A quadcopter's motor stands on a small plate above a round arm. Two of these pieces, 36 mm apart along the arm, carry the plate and grip the arm from above. We need 200 a year.

1. Arm: carbon tube, 16 mm outside, 1 mm wall. At each saddle it has a 2.6 mm hole in its top, which must fix the motor's angle and its place along the arm.
2. Plate: 1 mm thick, its underside 12.5 mm above the tube's axis. It has two 2.3 mm locating holes, 5 mm either side of the axis.
3. Below, an opposing half has its split face 0.15 mm under the axis.
4. Two M2.5 screws pass through plate and both halves, 10.5 mm either side of the axis, and pull 300 N each.
5. The motor lifts with 5.6 N and twists with 0.09 N m about the vertical. Damp air, up to 35 °C.

The screws load this piece far more than the motor does: 600 N against 5.6 N. So I shape it round them. It is a block 27 x 6 mm with a 16 mm half bore and 4.5 mm of crown above the tube. Its split face stops 0.15 mm above the axis, so the screws first squeeze the tube through a 0.3 mm gap. Then the gap shuts and the ears meet. Each ear has about 22 mm² round its 2.9 mm hole, so 300 N gives 13 MPa, which PA12 bears.

A 2.5 mm peg stands 1.6 mm into the bore, through the tube's 1 mm wall, and fixes angle and place without a jig. Two 2 mm pegs on top enter the plate.

Pegs inside and outside a bore would be awkward to mill, so it is sintered. It lies on its side in the powder, which keeps the bore round and runs the layers along the hoop.

CAD program (CadQuery, mm):

```python
"""Motor saddle. A peg in its bore goes through the tube's wall"""

import cadquery as cq

LEAD_IN = 0.3
CLEAR = {2: 2.4, 2.5: 2.9, 3: 3.4}
TUBE_D = 16
TUBE_WALL = 1
PIN_D = 2.5
CLAMP_T, CLAMP_PITCH = 6, 21
SADDLE_H = 12.5
CLAMP_GAP = 0.3  # the squeeze: the screws draw it shut, and from then on the ears bear their load (13 MPa) and not the crown
PEG_D = 2
PEG_H = 2
PEG_PITCH = 10
CLAMP_HOLES, PEGS = ([(0, pitch / 2), (0, -pitch / 2)] for pitch in (CLAMP_PITCH, PEG_PITCH))


def clamp(height, hole=CLEAR[2.5], sintered=True):
    """Half a split clamp above the tube's axis, which runs along x."""
    half = (
        cq.Workplane("XY", origin=(0, 0, CLAMP_GAP / 2))
        .slot2D(CLAMP_PITCH + CLAMP_T, CLAMP_T, 90)
        .pushPoints(CLAMP_HOLES)
        .circle(hole / 2)
        .extrude(height - CLAMP_GAP / 2)
        .cut(cq.Workplane("YZ").circle(TUBE_D / 2).extrude(CLAMP_T / 2, both=True))
    )
    if sintered:
        half = half.edges("%CIRCLE").edges(cq.selectors.RadiusNthSelector(-1)).chamfer(LEAD_IN)
        pegs = (
            cq.Workplane("XY", origin=(0, 0, height))
            .pushPoints(PEGS)
            .circle(PEG_D / 2)
            .extrude(PEG_H)
        )
        half = half.union(pegs).faces(">Z").edges().chamfer(LEAD_IN)
    return half


pin = (
    cq.Workplane("XY", origin=(0, 0, TUBE_D / 2 - TUBE_WALL - 2 * LEAD_IN))
    .circle(PIN_D / 2)
    .extrude(2 * TUBE_WALL + LEAD_IN)
    .faces("<Z")
    .edges()
    .chamfer(LEAD_IN)
)
saddle = clamp(SADDLE_H).union(pin)

result = saddle
```
